Base of a slewing superstructure; 30 a year, outdoors. Millimetres from the slew axis, x forward.

- Bearing below, against a seat ring welded under this part and faced to 10: 24 M20 on 1076, 240 kNm overturning. Inner bolts, on 924, are tightened from above.
- Boom uprights: |y| 295–320, cut away at |x|<150 to straddle the slew drive.
- Central manifold, 260 across, lifts out; stay M12 (−185,±50).
- Slew drive (0,352): pilot 170, six M16 on 210.
- Encoder (−352,5): pinion 152, four M6 on 186.
- M12 feet: engine 460×460 (−850,800); tanks 320×470 (−1090,−815), (−330,−815), central drains 80; valves 440×120 (620,−500); battery 380×280 (620,650); pump 140×70 (315,800); latches (−360±70,±1102).
- M6 pairs, x±40: (880,0), (930,640), (930,470).
- Exhaust 60: (−370,1000).
- Radiator air falls at x −1705 to −1520, y>340.
- Counterweight bolts, in an upright tail plate that this part is welded to at x −2160, need access at x<−1880, |y|<240.
- Room: x<1200, |y|<1170; behind −1725, |y|<350.

One flat plate can locate every unit, so I use 30 mm S355, plasma-cut. The bolt holes and threads are too small for plasma in this thickness, so they are drilled. The worst bearing bolt sees 4 × 240 / (24 × 1.076) = 37 kN. The thickness also gives the slew drive's M16 screws 25 mm of thread, so they need no nuts underneath.

The central hole is 280 mm, for the 260 mm manifold to lift through. A single 56 mm hole on the 924 circle admits a socket; turning the superstructure brings each inner bolt beneath it.

Drain holes are 110 mm and the exhaust hole is 90 mm. A notch 280 × 480 mm at the tail reaches the counterweight bolts, and a cut-out lets the radiator's air fall. The front corners taper inward.

The slew drive's 170 mm pilot is bored after welding, measured from the bearing's centre, because gear backlash depends on that distance.

The model, in build123d:

```python
"""Floor."""

import math
from build123d import *

BOTH = (-1, 1)  # near side, far side
PLATE = 25
CLEAR = {3: 3.2, 4: 4.5, 5: 5.5, 6: 6.6, 8: 9, 10: 11, 12: 13.5, 16: 17.5, 20: 22}
DECK_TOP = 1000
MODULE, RING_TEETH, PINION_TEETH = 8, 105, 17
PINION_Y = MODULE * (RING_TEETH - PINION_TEETH) / 2
INNER_CIRCLE = 924
OUTER_CIRCLE = 1076
RING_BOLTS = 24
SEAT_T = 10
RING_LOW, BEARING_H = DECK_TOP + SEAT_T, 100
SLEW_CIRCLE = 210
SLEW_PILOT = 170
STAY_BOLTS, SWIVEL_WAY, SOCKET_WAY = [(-185, -50), (-185, 50)], 280, 56
ENCODER_TOOTH, ENCODER_WAY, ENCODER_CIRCLE = 26, 160, 186
FLOOR_LOW, FLOOR_T = RING_LOW + BEARING_H + SEAT_T, 30
FLOOR = FLOOR_LOW + FLOOR_T
TOWER_Y, TAIL_X = 295, -2160
TOWER_OUT = TOWER_Y + PLATE
BODY_Y = 1245
BOLT_BAY = (280, 240)
ENGINE_AT = (-850, 800)
ENGINE_FEET = (460, 460)
EXHAUST = (480, 200)
OUTLET_X = -1520
BATTERY_AT = (620, 650)
BATTERY_FEET = (380, 280)
ISOLATOR_AT, CONTACTOR_AT = (930, 640), (930, 470)
TANKS_AT = [(-1090, -815), (-330, -815)]
TANK_FEET = (320, 470)
DRAIN_WAY = 110
STANDBY_AT, STANDBY_FEET = (315, 800), (140, 70)
VALVES_AT, VALVE_FEET = (620, -500), (440, 120)
TILT_AT, SENSOR_BOLTS = (880, 0), [(-40, 0), (40, 0)]
COVER_X = -1705
LATCH_AT = (-360, 1280)
KEEPER_Y = 1140
KEEPER_BOLTS = [(-70, -38), (70, -38)]


def sin(degrees):
    return math.sin(math.radians(degrees))


def cos(degrees):
    return math.cos(math.radians(degrees))


def circle(d, count, start=0):
    """The points of a bolt circle."""
    return [(d / 2 * cos(start + 360 * k / count), d / 2 * sin(start + 360 * k / count)) for k in range(count)]


def corners(size, at=(0, 0)):
    """The four points of a bolt rectangle."""
    return [(at[0] + i * size[0] / 2, at[1] + j * size[1] / 2) for i in BOTH for j in BOTH]


def shifted(points, by):
    return [(x + by[0], y + by[1]) for x, y in points]


def on(place, points, z=0):
    return [place * Pos(x, y, z) for x, y in points]


SLEW_DRIVE = Pos(0, PINION_Y, FLOOR)
SLEW_ENCODER = Rot(0, 0, 360 * ENCODER_TOOTH / RING_TEETH) * SLEW_DRIVE


def outline(points, plane=Plane.XY):
    """A polygon; a third number rounds that corner."""
    with BuildSketch(plane) as shape:
        Polygon(*[p[:2] for p in points], align=None)
        for x, y, r in (p for p in points if len(p) == 3):
            fillet(shape.vertices().sort_by_distance((x, y, 0))[0], r)
    return shape.sketch


def drill(points, d, plane=Plane.XY, depth=None):
    with Locations(*on(Location(plane), points)):
        Hole(d / 2, depth)


def block(low, high, mode=Mode.ADD):
    with Locations(low):
        Box(*(Vector(high) - Vector(low)), align=Align.MIN, mode=mode)


FLOOR_BOLTS = circle(OUTER_CIRCLE, RING_BOLTS)

half = [(TAIL_X, TOWER_OUT + 20), (COVER_X + 35, TOWER_OUT + 20), (COVER_X + 35, 1130, 40), (-200, 1130), (750, 880), (1150, 640, 60)]
with BuildPart() as floor:
    extrude(outline([*[(c[0], -c[1], *c[2:]) for c in half], *reversed(half)]), FLOOR_T)
    block((TAIL_X, -BOLT_BAY[1], 0), (TAIL_X + BOLT_BAY[0], BOLT_BAY[1], FLOOR_T), Mode.SUBTRACT)  # for the counterweight's lower bolts
    block((COVER_X, TOWER_OUT + 20, 0), (OUTLET_X, BODY_Y, FLOOR_T), Mode.SUBTRACT)  # the radiator's air leaves downward
    drill([(0, 0)], SWIVEL_WAY)  # the rotary manifold lifts out
    drill([(INNER_CIRCLE / 2, 0)], SOCKET_WAY)  # to tighten the inner ring's bolts and grease its teeth
    drill([(0, PINION_Y)], SLEW_PILOT)
    drill([(0, 0)], ENCODER_WAY, Plane(SLEW_ENCODER))
    drill(circle(ENCODER_CIRCLE, 4, 45), 6, Plane(SLEW_ENCODER))
    drill(shifted([EXHAUST], ENGINE_AT), 90)
    drill(TANKS_AT, DRAIN_WAY)  # for the tanks' drain plugs
    drill(FLOOR_BOLTS, CLEAR[20])
    drill(shifted(circle(SLEW_CIRCLE, 6, 30), (0, PINION_Y)), 16)
    drill(corners(ENGINE_FEET, ENGINE_AT) + STAY_BOLTS + corners(VALVE_FEET, VALVES_AT) + [p for at in TANKS_AT for p in corners(TANK_FEET, at)], 12)
    drill(corners(BATTERY_FEET, BATTERY_AT) + corners(STANDBY_FEET, STANDBY_AT) + [(LATCH_AT[0] + x, hand * (KEEPER_Y + y)) for hand in BOTH for x, y in KEEPER_BOLTS], 12)
    drill([p for at in (TILT_AT, ISOLATOR_AT, CONTACTOR_AT) for p in shifted(SENSOR_BOLTS, at)], 6)

result = floor.part
```
